The front panel of a laboratory cabinet stands on a steel tray and is fixed only along its foot. A brace at each side must keep its top from rocking. Design one brace that serves both sides.

Datum: the corner where the panel's rear face meets the tray's top face.

1. Panel fixing: an M4 screw from the front, 279 mm above the datum.
2. Tray fixing: an M4 screw from below, 95 mm behind the datum.
3. Both screws lie in one upright plane, 211 mm from the cabinet's centreline. Each projects 5.5 mm through its sheet. There is no room to hold a loose nut.
4. A 100 N push at a top corner of the panel gives up to 370 N of compression in one brace. A 100 N pull at the middle of the top edge gives 175 N of tension in each.
5. Sideways room: 203 to 225 mm from the centreline. The tray's top is flat only out to 218.5 mm. On the right, a 1.2 mm thick tab of the electrical box lies on the panel's rear face out to 212 mm, from 219 to 265 mm above the datum. Its two screw heads, 227 and 249 mm above the datum, stand 4.8 mm off the panel.
6. Indoor use, behind covers.
7. 400 a year.

A straight strip between the two screws is the shortest load path. It is DC01 steel, 14 mm wide and 3 mm thick, with a tab bent at each end to lie flat on panel and tray. The upper bend is 9 mm below the screw, so at the top of the electrical box's tab the strip already stands 1.5 mm off the panel and clears the tab by 0.3 mm.

The sloping part is 281 mm long. As a strut with hinged ends it buckles at π² × 210,000 × 31.5 / 281² = about 820 N, over twice the 370 N load. When the panel is pulled, the lower tab bends over the 9 mm between screw and bend, and is weakest at its tapped hole: 168 × 9 / 15 mm³ = 101 MPa.

Both tabs are tapped M4, so no nut has to be held. The 3 mm thickness gives four turns of thread.

The blank is laser cut, bent twice, tapped and zinc plated. It is symmetrical about its middle plane, so the same piece fits left and right.

The part in CadQuery (millimetres):

```python
"""Stay. y points to the rear and z up; the brief's datum is at y = PANEL_BACK, z = DECK, and x = 0 is the stay's middle plane."""

import math

import cadquery as cq

THICK = 2
BEND_R = 2
FOOT_H = 25
DECK = FOOT_H + THICK
PANEL_FRONT = -3
PANEL_BACK = PANEL_FRONT + THICK
STAY_W = 14
STAY_T = 3
STAY_TOP = 306
STAY_FOOT = 94
STAY_TAB = (9, 7)

y, z, (bend, tip) = PANEL_BACK + STAY_T / 2, DECK + STAY_T / 2, STAY_TAB

# Sharp corners of the middle line, and half the turn at each
top_z = STAY_TOP - bend
foot_y = STAY_FOOT - bend
lean = math.atan2(foot_y - y, top_z - z)
half = STAY_T / 2
top_miter = half * math.tan(lean / 2)
foot_miter = half * math.tan((math.pi / 2 - lean) / 2)

inner = [(y + half, top_z + top_miter), (foot_y + foot_miter, z + half)]
outer = [(y - half, top_z - top_miter), (foot_y - foot_miter, z - half)]


def corners(points):
    """Selector for the bend edges through the given (y, z) points."""
    first, second = [cq.selectors.NearestToPointSelector((0, *p)) for p in points]
    return first + second


stay = (
    cq.Workplane("YZ")
    .polyline(
        [
            (y + half, STAY_TOP + tip),
            *inner,
            (STAY_FOOT + tip, z + half),
            (STAY_FOOT + tip, z - half),
            *reversed(outer),
            (y - half, STAY_TOP + tip),
        ]
    )
    .close()
    .extrude(STAY_W / 2, both=True)
    .edges(corners(inner))
    .fillet(BEND_R)
    .edges(corners(outer))
    .fillet(BEND_R + STAY_T)
)

top_hole = cq.Workplane("XZ", origin=(0, y, STAY_TOP)).circle(4 / 2).extrude(4, both=True)  # M4
foot_hole = cq.Workplane("XY", origin=(0, STAY_FOOT, z)).circle(4 / 2).extrude(4, both=True)

result = stay.cut(top_hole).cut(foot_hole)
```
